A V cam in a car wash arm's breakaway joint must slide up to 10 mm along a 30 mm stainless shaft while turning with it, and this piece carries the cam. From the floor of a recess 74 mm wide and 1 mm deep in the cam's back, where four M6 screws on a 20 × 54 mm rectangle take the piece, a key 8 mm wide standing 3 mm out of the shaft, and facing the middle of a 54 mm side, lies from 25 to 65 mm, and a fixed collar begins at 91 mm; a coil spring, 49 mm inside and 71 mm outside, pushes toward the cam with 4.25 kN, rising to 6 kN. The key passes up to 58 N m, and a one-sided push on the cam tilts the piece toward the key or away from it with up to 215 N m. It gets no oil and may get wet; 200 a year.

Tilting is the danger: a short sleeve would cock on the shaft and jam. The keyway takes 8.08 mm of the bore's width on a side that bears; even so, a bore 68 mm long keeps the peak pressure to 6 × 215 N m / ((30 − 8.08) × 68²) = 13 MPa, and still leaves 13 mm to the collar after 10 mm of travel. Phosphor bronze slides on stainless without seizing and doesn't rust.

The piece is turned from cored bar in one chucking, so that flange and bore are square. The flange, 73.7 mm wide and 8 mm thick, fits the cam's recess, carries the spring and has the four M6 threads. The 47 mm hub guides the spring from inside with 1 mm a side.

The keyway is broached right through, 8.08 mm wide so that the key slides. At 58 N m the key's flank sees about 40 MPa.

The model, in build123d:

```python
"""Cam slider."""

from build123d import *

SIDES = (-1, 1)  # left, right
SLIP = 0.04
KEY_8 = (8, 7, 4)
CAM_SCREWS = (20, 54)
SLIDER_D, SLIDER_PLAY, SLIDER_T, SLIDER_HUB, SLIDER_L, SLIDER_BORE = 74, 0.3, 8, 47, 68, 30
SLIDING_KEY = (KEY_8[0] + 2 * SLIP, *KEY_8[1:])
UP = (Align.CENTER, Align.CENTER, Align.MIN)
CUT = Mode.SUBTRACT
Z = Vector(0, 0, 1)


def rod(d, z0, z1, mode=Mode.ADD):
    with Locations((0, 0, z0)):
        Cylinder(d / 2, z1 - z0, align=UP, mode=mode)


def slab(w, h, z0, z1, mode=Mode.ADD):
    with Locations((0, 0, z0)):
        Box(w, h, z1 - z0, align=UP, mode=mode)


def rims(builder, *circles):
    """The round edges about z, each named by diameter and height."""
    return [e for e in builder.edges().filter_by(GeomType.CIRCLE) if any(abs(2 * e.radius - d) < 0.25 and (e.arc_center - Z * z).length < 0.01 for d, z in circles)]


def corners(w, h):
    return [(a * w / 2, b * h / 2) for a in SIDES for b in SIDES]


def keyway_top(d, key):
    return d / 2 + key[1] - key[2] + 0.3


def keyway(d, key, z0, z1):
    """A hub's keyway on the +x side."""
    top = keyway_top(d, key)
    with Locations((top / 2, 0)):
        slab(top, key[0], z0, z1, CUT)


with BuildPart() as slider:
    rod(SLIDER_D - SLIDER_PLAY, 0, SLIDER_T)
    rod(SLIDER_HUB, 0, SLIDER_L)
    rod(SLIDER_BORE, 0, SLIDER_L, CUT)  # H8
    chamfer(rims(slider, (SLIDER_HUB, SLIDER_L), (SLIDER_BORE, SLIDER_L)), 1)
    keyway(SLIDER_BORE, SLIDING_KEY, 0, SLIDER_L)
    with Locations(*corners(*CAM_SCREWS)):
        rod(6, 0, SLIDER_T, CUT)

result = slider.part
```
